We need the upper outer hull of a floating pool cleaner, 30,000 a year. Heights are above the base, radii from the axis, angles from the inlet mouth.

- Bowl below: 150 radius at height 62, with an upstanding lip of radius 148.8, tapering to 148.1 at 64.5. Four posts at radius 131 (45°, 135°, 225°, 315°) end in 6.4 mm seats at 76; from each, 10.8 mm of a 2.9 mm thread-forming screw stands up.
- Inner ledge piece, dropped in from above: underside at 97.3, outer radius 119, wall radius 115.2 below that. Its hooks catch upward at 95.0 and reach radius 116. Pairs of keys, 21.6 mm over both, hang beside 0°, 120° and 240°.
- Weir flap: 131 wide, 35 long, the last 8 mm only 125.8 wide, on a 3 mm spine at 127.5 out, height 54. It must stop at 77° from level, leaning inward, and its spine must stay down.
- Chute at the mouth, in a gap 139 mm wide in the bowl's rim and lip: its cheeks, 132 mm apart, carry the spine in notches that are open at the top.

Inflow starts at 55.5. Water stands at 84. Lifted full by the rim: 18 N. Chlorine and sun.

This is the piece that the buyer sees and the sun hits, so it is ASA, injection moulded in a polished cavity with 2.5 mm walls. The crest ends at height 100, 16 mm above the water.

The mouth is 127 mm wide and cuts right through the belt. The crest runs on over it as a bridge from 95.1 up, which keeps the ring closed. At each side a jamb overlaps the flap by nearly 2 mm, up to where the flap narrows to stand in the mouth. It slopes at the flap's 77°, and its foot passes just over the spine and keeps it in its bearings.

Inside the crest, a lip of radius 115.5 and 2.2 mm thickness fits between the ledge's underside and its hooks, which get 0.5 mm of hold. Three notches 22 mm wide take the keys.

Four pillars, 6.2 mm at their tips, hang from the shoulder to the posts. Their pilots are 12.5 mm deep for 10.8 mm of screw. The rebate at the foot follows the bowl's tapered lip with 0.15 mm of play, so the two large mouldings draw into line.

CAD program (build123d, mm):

```python
"""Ring shell."""

import math
from build123d import *

HULL_R = 150
DRAFT = 1
RIB_DRAFT = 0.6
PILOT_D = 2.3
BOSS_D = 6.2
HULL_WALL = 2.5
SEAM_Z = 62
CREST_Z = 100
RING_SKIN = [(HULL_R, SEAM_Z), (HULL_R - 0.15, 73, 12), (135, 89, 70), (121, CREST_Z)]
LAP_R, LAP_H, LAP_PLAY, LAP_TAPER = 148.8, 2.5, 0.15, 0.7  # the taper draws two large mouldings into line
TOWER_R = 131
TOWER_TOP = 76
QUARTERS = (45, 135, 225, 315)
LEDGE_OUT = 119
LEDGE_Z = 99.3
MIDDLE_WALL = 2
SLOT_R = 116.2
SLOT_W = 2
VENT_L = 16
VENT_ANGLES = (0, 120, 240)
LIP_R = 115.5
LIP_T = 2.2
LIP_Z = LEDGE_Z - MIDDLE_WALL - LIP_T
MOUTH_HALF, JAMB_T, BROW_R = 63.5, 2, 125.5
CHUTE_HALF = 66
SILL_Z = 55.5
APRON_R = 149
PIVOT_X, PIVOT_Z, PIVOT_D, PIVOT_PLAY = 127.5, 54, 3, 0.25
FLAP_L = 35
FLAP_T = 1.6
FLAP_SHUT = 77


def polar(r, angle, z=0):
    return (r * math.cos(math.radians(angle)), r * math.sin(math.radians(angle)), z)


def around(r, angles, z=0):
    """Places on a circle, each with its x pointing outward."""
    return [Location(polar(r, angle, z), (0, 0, angle)) for angle in angles]


def lean(height, angle=DRAFT):
    return abs(height) * math.tan(math.radians(angle))


def profile(*points):
    """A half section through (radius, height) points; a third number rounds that corner."""
    with BuildSketch(Plane.XZ) as sketch:
        Polygon(*[point[:2] for point in points], align=None)
        for r, z, *corner in points:
            if corner:
                fillet(sketch.vertices().sort_by_distance((r, z, 0))[0], corner[0])
    return sketch.sketch if sketch.sketch.faces()[0].normal_at().Y < 0 else Sketch([-sketch.sketch.faces()[0]])


def turned(*points):
    with BuildPart() as part:
        revolve(profile(*points), Axis.Z)
    return part.part


def inset(skin, wall):
    """The line that runs one wall to the left of a skin."""
    points = [Vector(p[0], p[1]) for p in skin]
    normals = [Vector(a.Y - b.Y, b.X - a.X).normalized() for a, b in zip(points, points[1:])]
    square = lambda p, n: (p.X + wall / n.X, p.Y) if abs(n.X) > abs(n.Y) else (p.X, p.Y + wall / n.Y)
    line = [square(points[0], normals[0])]
    for point, given, a, b in zip(points[1:], skin[1:], normals, normals[1:]):
        moved = point + (a + b) * (wall / (1 + a.dot(b)))
        line.append((moved.X, moved.Y, *[max(corner - math.copysign(wall, a.cross(b).Z), 0.5) for corner in given[2:]]))
    return [*line, square(points[-1], normals[-1])]


def crossing(a, b, z):
    """Where the line through a and b reaches the height z."""
    return (a[0] + (b[0] - a[0]) * (z - a[1]) / (b[1] - a[1]), z)


def post(d, foot, tip, draft=DRAFT):
    """A round boss or core pin between two heights: d across at its tip, wider at its foot."""
    plane = Plane((0, 0, foot), z_dir=(0, 0, tip - foot))
    if not draft:
        return Solid.make_cylinder(d / 2, abs(tip - foot), plane)
    return Solid.make_cone(d / 2 + lean(tip - foot, draft), d / 2, abs(tip - foot), plane)


def pilot(mouth, end, d=PILOT_D):
    """The core pin of a thread-forming screw's hole, with a lead-in at its mouth."""
    way, taper = math.copysign(1, end - mouth), lean(end - mouth, RIB_DRAFT) / 2
    return turned((0, mouth), (d / 2 + 0.4, mouth), (d / 2 + taper, mouth + 0.5 * way), (d / 2 - taper, end), (0, end))


def rib(length, width, foot, tip, draft=RIB_DRAFT):
    """A rib along x between two heights, with these sizes at its tip."""
    grow = 2 * lean(tip - foot, draft)
    with BuildPart() as part:
        with BuildSketch(Plane.XY.offset(foot)):
            Rectangle(length + grow, width + grow)
        extrude(amount=tip - foot, taper=draft)
    return part.part


def gap(half, floor, top=CREST_Z + 1, draft=RIB_DRAFT):
    """A channel from the axis out through the bow, that wide to each side at its floor."""
    return Pos(HULL_R / 2 + 5) * rib(HULL_R, 2 * half, top, floor, draft)


def on_flap(length):
    """(x, z) on the face of the shut flap, that far from its pivot."""
    sine, cosine = math.sin(math.radians(FLAP_SHUT)), math.cos(math.radians(FLAP_SHUT))
    return (PIVOT_X - length * cosine + FLAP_T / 2 * sine, PIVOT_Z + length * sine + FLAP_T / 2 * cosine)


inside = inset(RING_SKIN, HULL_WALL)
lip_top, jamb_foot = LIP_Z + LIP_T, on_flap(PIVOT_D / 2 + PIVOT_PLAY)
jamb = profile(jamb_foot, (HULL_R, jamb_foot[1]), (HULL_R, CREST_Z), on_flap(FLAP_L + 10))
with BuildPart() as part:
    # Jambs of the mouth, which stop the flap and keep it in its bearings, and screw pillars
    add(Solid.extrude(jamb.face().moved(Pos(0, -CHUTE_HALF - 1)), (0, 2 * CHUTE_HALF + 2, 0)))
    add(gap(MOUTH_HALF + JAMB_T - 0.2, jamb_foot[1] - 1), mode=Mode.INTERSECT)
    with Locations(around(TOWER_R, QUARTERS)):
        add(post(BOSS_D, CREST_Z, TOWER_TOP))
    revolve(profile((APRON_R - 0.5, SILL_Z), *inset(RING_SKIN, HULL_WALL / 2), (LIP_R, SILL_Z)), Axis.Z, mode=Mode.INTERSECT)
    # Belt, shoulder and crest, with the lip that the ledge piece clips onto
    crest = [(*RING_SKIN[-1], 1.5), (LEDGE_OUT + 0.8, CREST_Z), (LEDGE_OUT + 0.35, CREST_Z - 0.5), (LEDGE_OUT + 0.3, lip_top)]
    lip = [(LIP_R + 0.6, lip_top), (LIP_R, lip_top - 0.8), (LIP_R, LIP_Z), (*crossing(inside[-2], inside[-1], LIP_Z), 1)]
    rebate = [crossing(inside[0], inside[1], SEAM_Z + LAP_H + 0.2), (LAP_R + LAP_PLAY - LAP_TAPER, SEAM_Z + LAP_H + 0.2), (LAP_R + LAP_PLAY, SEAM_Z)]
    revolve(profile(*RING_SKIN[:-1], *crest, *lip, *inside[-2:0:-1], *rebate), Axis.Z)
    # Mouth; the crest runs on over it
    with BuildPart(mode=Mode.SUBTRACT):
        revolve(profile((0, SILL_Z), (HULL_R + 2, SILL_Z), (HULL_R + 2, CREST_Z), (BROW_R, CREST_Z), (BROW_R, LIP_Z), (0, LIP_Z)), Axis.Z)
        add(gap(MOUTH_HALF - 0.4, CREST_Z, SILL_Z), mode=Mode.INTERSECT)
    with Locations(around(TOWER_R, QUARTERS)):
        add(pilot(TOWER_TOP, TOWER_TOP + 12.5), mode=Mode.SUBTRACT)
    # Notches that let the air out from under the shoulder and take the keys of the ledge piece
    with Locations(around(SLOT_R - 1, VENT_ANGLES, lip_top - LIP_T / 2)):
        Box(SLOT_W + 2, VENT_L + 6, LIP_T, mode=Mode.SUBTRACT)

result = part.part
```
